Beside a lift column runs an energy chain, 54 mm wide and 35 mm high, that follows the carriage at 250 mm/s; its fixed run needs a back support and an anchor. The column's side face is 100 mm wide, and the chain's centre line runs 67 mm out from it. The chain's back lies 9.5 mm in front of that face's rear edge. Above its fixed end the chain lies still for up to 630 mm; below it come a 40 mm end bracket and a 22 mm tongue for cable ties. The bracket takes two M4 screws, 24 mm apart, 20 mm below the fixed end. The load is the chain with its cables, a few kilograms. One per machine, 50 a year.

The chain needs a long straight back and little strength, so a bent angle of 3 mm S235 does it. Steel lets it be welded to the column.

The 50 mm leg lies on the column's side face. The other leg stands 97 mm out, 3 mm past the chain's outer edge at 94 mm, so the full width is supported.

The length is 680 mm: 62 mm behind the end bracket and its tie tongue, and 618 mm behind the still run. Only the last 12 mm of that run is unsupported, with the carriage at its very top.

Two M4 threads through the 97 mm leg, 42 mm from the lower end, hold the bracket; without them it can't be fastened. They lie 55 and 79 mm out from the column's face, 12 mm to each side of the chain's centre line, and are tapped in 3.3 mm holes. The sheet gives them four turns each, enough for a few kilograms. The inside bend radius equals the sheet's thickness, so it bends on ordinary tools.

CAD program (OpenSCAD, mm):

```openscad
// Lift chain guide. z points up, x to the column's front and y out from its side face.
// The origin is on the outer corner at half the length: 278 above the chain's fixed end, 6.5 in front of the column's rear edge.

$fn = 96;

COLUMN_HALF = 137;
CHAIN_EDGE = 234;
CHAIN_SHEET = 3;
CHAIN_GUIDE = [50, 680];
tap = 4;
eps = 0.1;

function arc(centre, r, from, to, steps = $fn / 4) =
    [for (i = [0:steps]) let (a = from + (to - from) * i / steps) centre + r * [cos(a), sin(a)]];

// A bent angle along z, with its corner at the origin; the inner radius is the thickness.
module angle_piece(foot, high, length, t) {
    bend = [2 * t, 2 * t];
    linear_extrude(length, center = true)
        polygon(concat(
            [[0, high]],
            arc(bend, 2 * t, 180, 270),
            [[foot, 0], [foot, t]],
            arc(bend, t, 270, 180),
            [[t, high]]
        ));
}

difference() {
    angle_piece(CHAIN_GUIDE[0], CHAIN_EDGE - COLUMN_HALF, CHAIN_GUIDE[1], CHAIN_SHEET);

    // two M4 threads for the chain's end bracket, 42 from the lower end;
    // a thread is drawn at its outside diameter
    for (y = [55, 79])
        translate([-eps, y, 42 - CHAIN_GUIDE[1] / 2])
            rotate([0, 90, 0])
                cylinder(d = tap, h = CHAIN_SHEET + 2 * eps);
}
```
